Between a robot's forearm and the gear that turns it sits a short hollow spindle in a bearing. z = 0 is the rear face of that bearing's inner ring; z points to the forearm.

- Bearing: 70 x 100 x 13, its inner ring to be clamped between gear and spindle
- Gear hub behind: 80 mm across, with a 42 mm spigot 4 mm long
- Forearm face at z 27, with a 42 mm pilot that is free for 4.5 mm
- Eight M6 on a 54 mm circle and a 6 mm dowel at the same radius run through from gear to forearm
- Lip seal 75 x 90 x 8 at z 17 to 25, pushed on last from the forearm side
- Opening in the cover: 86 mm up to the seal
- Cables need a 34 mm passage
- Torque 180 N·m, bending 1,020 N·m at peak
- Yearly need: 1,500

Four diameters do the work in 31 mm of length. The 70 mm journal starts at z 0.3, so it is shorter than the bearing ring and the screws always clamp the ring itself. An 80 mm collar, 3 mm thick, forms the front shoulder and passes the 86 mm opening. Then comes the 75 mm seal track, followed by a 5 mm cone down to 71.5 mm that lets the seal slide on without cutting its lip. A 42 mm spigot, 4 mm long, centres the forearm.

The bore is 34 mm, widened to 42 mm at the rear for the gear's spigot. At that weakest section, with the screw holes taken off, 1,020 N·m gives about 40 MPa. Plain C45 is enough.

The part is turned, drilled and reamed. Journal, seal track and rear pilot are ground in one holding, so gear, bearing and seal run true to each other.

CAD program (FreeCAD, mm):

```python
"""J4 spindle."""

from math import cos, radians, sin

import FreeCAD as App
import Part
from FreeCAD import Vector

PLAY = 0.03  # off the diameter of a pilot
LEAD = 0.6  # lead-in chamfer
SEAL_LEAD = (3.5, 5)  # a cone of 19 degrees, over which a lip seal slides: off the diameter, length
CLEAR = {3: 3.4, 4: 4.5, 5: 5.5, 6: 6.6, 8: 9, 10: 11, 12: 13.5, 16: 18}
NIP = 0.3  # a journal is shorter than its bearing's inner ring by this, so that the screws clamp the ring at any tolerance


def polar(radius, angle):
    return Vector(radius * cos(radians(angle)), radius * sin(radians(angle)), 0)


def circle_of(radius, count, first=0):
    return [polar(radius, first + 360 * k / count) for k in range(count)]


def turned(profile):
    """A body of revolution from corners (r, z)."""
    points = [Vector(r, 0, z) for r, z in profile]
    section = Part.Face(Part.makePolygon(points + points[:1]))
    return section.revolve(Vector(0, 0, 0), Vector(0, 0, 1), 360)


GEAR_ISLAND = 151
J4_BEARING = (70, 100, 13)
J4_SEAL = (75, 90, 8)
J4_ABUTMENT = 80  # across the shoulders on both sides of the main bearing's inner ring
FOREARM_ROOT = 178
SPINDLE_SCREWS, SPINDLE_DOWEL, SPINDLE_SPIGOT, J4_BORE = circle_of(27, 8, 22.5), Vector(27, 0, 0), 42, 34
SPIGOT = 4

SPINDLE_LENGTH = FOREARM_ROOT - GEAR_ISLAND
SPINDLE_TRACK = (J4_BEARING[2] + 3, SPINDLE_LENGTH - SEAL_LEAD[1])

journal = J4_BEARING[0] / 2
shoulder = J4_ABUTMENT / 2
track = J4_SEAL[0] / 2
pilot = (SPINDLE_SPIGOT - PLAY) / 2
socket = SPINDLE_SPIGOT / 2
bore = J4_BORE / 2
socket_floor = SPIGOT + 0.5
top = SPINDLE_LENGTH + SPIGOT

outside = [
    (journal - LEAD, NIP),
    (journal, NIP + LEAD),
    (journal, J4_BEARING[2]),
    (shoulder - LEAD, J4_BEARING[2]),
    (shoulder, J4_BEARING[2] + LEAD),
    (shoulder, SPINDLE_TRACK[0] - LEAD),
    (shoulder - LEAD, SPINDLE_TRACK[0]),
    (track, SPINDLE_TRACK[0]),
    (track, SPINDLE_TRACK[1]),
    (track - SEAL_LEAD[0] / 2, SPINDLE_LENGTH),
    (pilot, SPINDLE_LENGTH),
    (pilot, top - LEAD),
    (pilot - LEAD, top),
]
inside = [
    (socket + LEAD, NIP),
    (socket, NIP + LEAD),
    (socket, socket_floor),
    (bore + LEAD, socket_floor),
    (bore, socket_floor + LEAD),
    (bore, top - LEAD),
    (bore + LEAD, top),
]
spindle = turned(outside + inside[::-1])

screws = [Part.makeCylinder(CLEAR[6] / 2, SPINDLE_LENGTH + 1, point) for point in SPINDLE_SCREWS]
dowel = Part.makeCylinder(6.02 / 2, SPINDLE_LENGTH + 1, SPINDLE_DOWEL)

result = spindle.cut(screws + [dowel])
Part.show(result)
```
